We need 360 a year of a fixed axle for the bottom roller of a rubber track that works in mud. Measured from the axle's middle, the frame plates' faces lie 56 mm to each side, and each plate has an 11 mm hole for an M10 x 25 bolt. The roller turns on two 6204 bearings (20 x 47 x 14), whose inner ends lie 28 mm from the middle; between them its bore is 30 mm. Outside each bearing a seal sleeve of 20 mm bore, 13.5 mm long, is pressed on. One roller can carry 2.5 kN. Grease comes in through a bored bolt at the inboard end and must reach the space between the bearings.

The plates must clamp the axle and not the seals, so it is 112 mm long and the sleeves end 0.5 mm short of each plate. A 25 mm collar, 56 mm long, gives both bearings a shoulder; the ends are 20 mm.

Each bearing passes on 1.25 kN, 21 mm from the plate: 26 N m. On a 20 mm section with a 10 mm thread in it that is about 36 MPa, little for C45.

Both ends are tapped M10, 22 mm deep. From the inboard end the 8.5 mm tapping drill simply goes on to 60 mm, just past the middle, where a 4 mm cross hole lets the grease out. It has 2.5 mm all round the collar to spread to both bearings. The axle is turned and tapped from each end, then zinc plated against the wet.

The part in build123d (millimetres):

```python
"""Roller axle."""

import math
from build123d import *

HIGH = (Align.CENTER, Align.CENTER, Align.MAX)


def both_ends(points):
    """The upper half of a turned profile, after its mirror image below z = 0."""
    return [*[(r, -z) for r, z in points[::-1] if z], *points]


def across(x, y, z, way=-1):
    """A place whose z lies across the axle, toward -y or +y; its x stays x."""
    return Location((x, y, z), (-90 * way, 0, 0))


FRAME_GAP = 112
AXLE_COLLAR, IDLER_AXLE_L, AXLE_TAP = 28, 172, 22
ROLLER_AXLE, IDLER_AXLE = [both_ends([(12.5, AXLE_COLLAR), (10, AXLE_COLLAR), (10, h - 1), (9.2, h)]) for h in (FRAME_GAP / 2, IDLER_AXLE_L / 2)]
GREASE_OUTLET = 4
ROLLER_DRILLING = (8.5, 60)
ROLLER_OUTLET_Z = 0


def turned(outside, inside=None):
    with BuildPart() as part:
        with BuildSketch(Plane.XZ):
            with BuildLine():
                Polyline(*outside, *(inside or [(0, z) for r, z in (outside[0], outside[-1]) if r])[::-1], close=True)
            make_face()
        revolve(axis=Axis.Z)
    return part.part


def drilling(d, depth, mouth=None):
    """A hole down from z = 0 that ends in the point of a 140 degree drill; mouth: the diameter and depth of its thread."""
    top = [(d / 2, -mouth[1]), (mouth[0] / 2, -mouth[1]), (mouth[0] / 2, 0)] if mouth else [(d / 2, 0)]
    return turned([(0, -depth - d / 2 * math.tan(math.radians(20))), (d / 2, -depth), *top])


inboard = Location((0, 0, -FRAME_GAP / 2), (180, 0, 0))
with BuildPart() as axle:
    add(turned(ROLLER_AXLE))
    with Locations(Pos(0, 0, FRAME_GAP / 2), inboard):
        Cylinder(5, AXLE_TAP, align=HIGH, mode=Mode.SUBTRACT)
    with Locations(inboard):
        add(drilling(*ROLLER_DRILLING), mode=Mode.SUBTRACT)
    with Locations(across(0, 0, ROLLER_OUTLET_Z)):
        Hole(GREASE_OUTLET / 2)

result = axle.part
```
